The drive motor for a turntable hangs below a vacuum chamber on a plate, and four of these parts carry the plate. Heights count down from the chamber floor's underside.

The floor has blind M10 threads, 24 mm deep, at the corners of a 190 x 140 mm rectangle round the motor's axis. The plate's upper face is at 185 mm. The plate is 12.7 mm thick and is held by M10 x 40 screws from below, through slots 11 mm wide in which it slides to tighten the belt. The 130 mm square gearhead stands between the four parts.

The belt runs at 221 mm. At peak torque it pulls the motor sideways with at least 40.8 N m/30.6 mm = 1.33 kN, and it must not slacken noticeably. Motor and gearhead weigh 13 kg. Fitting is done from below, in a clean, dry bay. Forty are needed a year.

Belt pull asks for stiffness more than strength. I use round 304L bar of 25.4 mm, left at its stock diameter; it needs no coating. With both ends held square, one post resists with 12 × 193,000 × 20,400/185³ = 7.5 kN/mm. Four of them let the motor move 1330/(4 × 7500) = 0.04 mm. Bar of half the diameter would give sixteen times as much, 0.7 mm, and the belt would slacken.

The body is 185 mm long between its shoulders, which sets the plate's height. An M10 stud, 18 mm long, is turned on the upper end. It stays clear of the bottom of the 24 mm hole, so the shoulder seats on the floor. A relief behind the thread helps with that.

The lower end is tapped M10, 31 mm deep. The screw enters by 40 - 12.7 = 27.3 mm and does not bottom.

Two flats at mid-length, 22 mm apart and 16 mm high, take a spanner.

The part in CadQuery (millimetres):

```python
"""Motor post. z counts up from its lower end, which bears on the plate's upper face.

BELT_Z (the chamber floor's underside) and MOTOR_Z (the plate's upper face) are heights over the building's floor.
"""

import cadquery as cq

BELT_Z = 1120
MOTOR_Z = 935
STANDOFF_DEPTH = 3.1  # of the tapped hole in a post, in diameters

d = 25.4
length = BELT_Z - MOTOR_Z
size = 10
pitch = 1.5
stud = 18

# threaded stud on the shoulder: relief, thread and chamfer
root = round(size - 1.5 * pitch, 1)
relief = round(1.6 * pitch, 1)
edge = 0.1 * size
top = length + stud

flat = round(0.43 * d)  # from the axis

post = (
    cq.Workplane("XZ")
    .polyline([
        (0, 0),
        (d / 2, 0),
        (d / 2, length),
        (root / 2, length),
        (root / 2, length + relief),
        (size / 2, length + relief),
        (size / 2, top - edge),
        (0.4 * size, top),
        (0, top),
    ])
    .close()
    .revolve(360, (0, 0), (0, 1))
    .faces("<Z")
    .workplane(origin=(0, 0, 0))
    .hole(size, STANDOFF_DEPTH * size)
)

# for a spanner
flats = (
    cq.Workplane("XY", origin=(0, 0, length / 2))
    .pushPoints([(flat + d / 2, 0), (-flat - d / 2, 0)])
    .box(d, 2 * d, 16)
)

result = post.cut(flats)
```
